Small gear wanted for the cutting-height drive of a robotic lawn mower.

It sits on a gearmotor shaft, 4 mm across with a flat 1.5 mm from the centre. It drives an acetal gear with 40 teeth, module 1, 20 degree pressure angle, whose shaft stands 30 mm away. Measured from the motor's face, the mating gear lies between 6.5 and 12 mm, and the shaft ends at 12 mm.

The pinion turns at 180 rpm for some seconds at a time, in both directions, and carries 0.11 N m at most. It runs dry inside a closed housing, must stay on the shaft without a clip, and should be quiet. Yearly number: 40,000.

The centre distance settles the teeth: 2 x 30 − 40 = 20, so the ratio is 2:1. I mould it in acetal, which costs little once the tool exists. The mating gear is acetal too, and two plain acetal gears tend to squeak and wear when they run dry. So the pinion must be moulded in a grade with about 20% PTFE, not in plain acetal.

The face is 5.5 mm wide, the same as the mating gear's. At 0.11 N m the tooth force is 0.11 / 0.010 = 11 N, and the root stress about 11 / (5.5 x 1 x 0.32) = 6 MPa, low for acetal. The teeth are slightly thinned, for 0.15 mm of backlash in the pair, so that moulding errors do not bind them.

The bore is 3.92 mm with a flat. It presses on the 4 mm shaft and holds without a clip, while the flat carries the torque. Between a 2 mm hub wall and a 1.8 mm rim under the teeth, the body is cut back to a 2 mm web. So all sections cool at about the same rate, and the teeth stay round.

CAD program (CadQuery, mm):

```python
"""Lift pinion. Its end toward the motor is z = 0, 6.5 mm from the motor's face; z rises away from the motor."""

import math
import cadquery as cq

MODULE = 1
PINION_TEETH = 20
GEAR_W = 5.5


def spur_gear(teeth, shaft, turn=0):
    """Involute teeth with 0.15 of backlash, on a web and a hub that fits a shaft with a flat."""
    pitch = MODULE * teeth / 2
    base, root = pitch * math.cos(math.radians(20)), pitch - 1.25 * MODULE
    involute = lambda r: math.sqrt(max(r * r / base ** 2 - 1, 0)) - math.acos(min(base / r, 1))
    half = lambda r: (math.pi * MODULE / 2 - 0.08) / (2 * pitch) + involute(pitch) - involute(r)
    radii = [max(base, root) + (pitch + MODULE - max(base, root)) * k / 4 for k in range(5)]
    flank = lambda side: [(r * math.cos(half(r)), side * r * math.sin(half(r))) for r in radii]
    left, right = flank(-1), flank(1)
    tooth = (
        cq.Workplane("XY")
        .moveTo(root - 1, left[0][1])
        .lineTo(*left[0])
        .spline(left[1:], includeCurrent=True)
        .lineTo(*right[-1])
        .spline(right[-2::-1], includeCurrent=True)
        .lineTo(root - 1, right[0][1])
        .close()
        .extrude(GEAR_W)
        .val()
    )
    ring = (
        cq.Workplane("XY")
        .polarArray(0, turn, 360, teeth)
        .eachpoint(lambda loc: tooth.moved(loc))
    )
    recess = (
        cq.Workplane("XZ")
        .polyline([
            (shaft / 2 + 2, 2),
            (root - 1.8, 2),
            (root - 1.7, GEAR_W + 1),
            (shaft / 2 + 1.9, GEAR_W + 1),
        ])
        .close()
        .revolve(360, (0, 0, 0), (0, 1, 0))
    )
    flat = shaft / 2 - 0.5
    y = math.sqrt((shaft / 2) ** 2 - flat ** 2)
    d_bore = (
        cq.Workplane("XY", origin=(0, 0, -1))
        .moveTo(flat, -y)
        .lineTo(flat, y)
        .threePointArc((-shaft / 2, 0), (flat, -y))
        .close()
        .extrude(GEAR_W + 2)
    )
    return cq.Workplane("XY").circle(root).extrude(GEAR_W).union(ring).cut(recess).cut(d_bore)


result = spur_gear(PINION_TEETH, 3.92, 180 / PINION_TEETH)
```
